This upper half of the electronics box in a drone's camera gimbal carries the controller board, and a pull of up to 62 N from the lower half to the coupling plug on top. From the seam and the yaw axis, the lower half is 56 x 59 mm with M2 threads on 47 x 50 mm in seats 4.1 mm across and 1.2 deep; the plug rests at z = 6.5 with a 38 mm recess and M2 threads on a 35.4 mm square; the board, 52.8 x 55 mm and notched 6.5 mm at its corners, has its top at z = 3.7 and M2 screws on a 24 mm square. A header and cables rise within 12 mm radius, a USB-C socket of 8.94 x 3.4 mm faces -x at y = -7, z = 1, and an 11 x 1 mm memory card, 0.7 mm thick but for its lip, comes out at +x, y = 0, z = 1.9, from a socket whose face, 11.95 x 1.42 mm, is at x = 25.7 and has a mouth 0.85 mm high. Needed: 1,000 a year, for dry use, with no way in for a 1 mm wire (IP40).

Milled from 6061-T6 in three set-ups, the lid is a shallow tray with 1.4 mm walls and a 1.5 mm ceiling.

Short spigots, 4 mm across and 1 long, stand round the corner screws and locate the lower half. A raised disc, 37.94 mm across and 1 high, centres the plug. That disc also lengthens the board's threads: with 1.3 mm bosses below the ceiling they run 3.8 mm.

The plug's screws enter from inside, countersunk to lie flush above the board. The corner screws enter from above, beside the plug.

Each plug screw pulls 15.5 N, 9.3 mm from its corner screw. If only 10 mm of ceiling width works, that is 6 x 15.5 x 9.3 / (10 x 1.5²) = 38 MPa.

A 26 mm bore passes header and cables. The card slot is 1.5 mm high, and the USB window runs down across the seam. Round a seated card the slot's gaps stay under 1 mm. Empty, it is 0.5 mm too high to stop a 1 mm wire, but the card's socket stops it: its face all but covers the slot, 28 - 1.4 - 25.7 = 0.9 mm behind the wall, and its mouth is 0.85 mm high. The socket must stand no further in.

The part in FreeCAD (millimetres):

```python
"""Box lid."""

import FreeCAD as App
import Part
from FreeCAD import Vector

LEAD_IN = 0.3
CLEAR = {1.6: 1.8, 2: 2.2, 2.5: 2.7}
SUNK_HEAD = {1.6: 3.2, 2: 4.5}
EAR_SPAN = 35.4
PLUG_ROOM_R = 19
PLUG_BORE_R = 13
BOX, BOX_R, BOX_Z, BOX_HALF_H, BOX_WALL = (56, 59), 5, 83, 6.5, 1.4
BOX_FLOOR, BOX_SCREW_SPAN, BOX_BOSS_R = 1.5, (47, 50), 3
USB_Y = -7
USB_Z = 90.5
USB_MOUTH = (9.2, 3.6)
BOX_SPIGOT = (4, 1)
LID_PILOT_H = 1
SEAM_CHAMFER = 0.2
CARD_SLOT = (12.2, 1.5)
CARD_Z = 91.4
CONTROLLER_Z = 93.2
CONTROLLER_SPAN = 24


def corners(span_x, span_y=None):
    return [(i * span_x / 2, j * (span_y or span_x) / 2) for i, j in ((1, 1), (-1, 1), (-1, -1), (1, -1))]


def rounded_box(width, depth, r, height, x=0, y=0):
    """Box on z = 0, centred on x, y, with rounded upright edges."""
    box = Part.makeBox(width, depth, height, Vector(x - width / 2, y - depth / 2, 0))
    return box.makeFillet(r, [e for e in box.Edges if e.BoundBox.ZLength > height / 2])


def holes(points, d, z0, z1):
    return [Part.makeCylinder(d / 2, abs(z1 - z0), Vector(x, y, min(z0, z1))) for x, y in points]


def countersinks(points, d, head, mouth, way):
    """90 degree cones from head down to d; way is 1 where the metal lies above the mouth."""
    return [Part.makeCone(head / 2, d / 2, (head - d) / 2, Vector(x, y, mouth), Vector(0, 0, way)) for x, y in points]


def sunk_holes(points, d, mouth, end):
    """Clearance holes with a countersink at the mouth."""
    return holes(points, CLEAR[d], mouth, end) + countersinks(
        points, CLEAR[d], SUNK_HEAD[d], mouth, 1 if end > mouth else -1)


def box_room(height):
    half_x, half_y = BOX[0] / 2 - BOX_WALL, BOX[1] / 2 - BOX_WALL
    room = Part.makeBox(2 * half_x, 2 * half_y, height, Vector(-half_x, -half_y, 0))
    side = 2 * BOX_BOSS_R + 4
    for x, y in corners(BOX_SCREW_SPAN[0] + 4, BOX_SCREW_SPAN[1] + 4):
        room = room.cut(rounded_box(side, side, BOX_BOSS_R, height, x, y))
    edges = [e for e in room.Edges if e.BoundBox.ZLength > height / 2
             and (abs(e.CenterOfMass.x) > half_x - 0.01 or abs(e.CenterOfMass.y) > half_y - 0.01)]
    return room.makeFillet(2.2, edges)


def usb_window(z):
    width, height = USB_MOUTH
    window = Part.makeBox(BOX_WALL + 1, width, height,
                          Vector(-BOX[0] / 2, USB_Y - width / 2, USB_Z - z - height / 2))
    return window.makeFillet(1, [e for e in window.Edges if e.BoundBox.XLength > BOX_WALL])


def card_slot(z):
    x, z = BOX[0] / 2, CARD_Z - z
    r = CARD_SLOT[1] / 2
    end = CARD_SLOT[0] / 2
    y = end - r
    wire = Part.Wire([
        Part.LineSegment(Vector(x, -y, z - r), Vector(x, y, z - r)).toShape(),
        Part.Arc(Vector(x, y, z - r), Vector(x, end, z), Vector(x, y, z + r)).toShape(),
        Part.LineSegment(Vector(x, y, z + r), Vector(x, -y, z + r)).toShape(),
        Part.Arc(Vector(x, -y, z + r), Vector(x, -end, z), Vector(x, -y, z - r)).toShape(),
    ])
    return Part.Face(wire).extrude(Vector(-2 * BOX_WALL, 0, 0))


ceiling, seam = BOX_HALF_H - BOX_FLOOR, BOX_Z + BOX_HALF_H

lid = rounded_box(*BOX, BOX_R, BOX_HALF_H)
lid = lid.makeChamfer(LEAD_IN, [e for e in lid.Edges if e.CenterOfMass.z > BOX_HALF_H - 0.01])
lid = lid.makeChamfer(SEAM_CHAMFER, [e for e in lid.Edges if e.CenterOfMass.z < 0.01])
lid = lid.cut(box_room(ceiling))

# pilot for the plug
pilot = Part.makeCylinder(PLUG_ROOM_R - 0.03, LID_PILOT_H, Vector(0, 0, BOX_HALF_H))
# spigots that locate the base
spigots = [Part.makeCylinder(BOX_SPIGOT[0] / 2, BOX_SPIGOT[1], Vector(x, y, -BOX_SPIGOT[1]))
           for x, y in corners(*BOX_SCREW_SPAN)]
posts = [Part.makeCylinder(2.2, ceiling - (CONTROLLER_Z - seam), Vector(x, y, CONTROLLER_Z - seam))
         for x, y in corners(CONTROLLER_SPAN)]
lid = lid.multiFuse([pilot] + spigots + posts).removeSplitter()

lid = lid.cut(usb_window(seam))
lid = lid.cut(card_slot(seam))
lid = lid.cut(holes([(0, 0)], 2 * PLUG_BORE_R, 0, BOX_HALF_H + LID_PILOT_H))
lid = lid.cut(holes(corners(CONTROLLER_SPAN), 2, 0, BOX_HALF_H + LID_PILOT_H))
lid = lid.cut(sunk_holes(corners(EAR_SPAN), 2, ceiling, BOX_HALF_H))
lid = lid.cut(sunk_holes(corners(*BOX_SCREW_SPAN), 2, BOX_HALF_H, -BOX_SPIGOT[1]))

result = lid.removeSplitter()
Part.show(result)
```
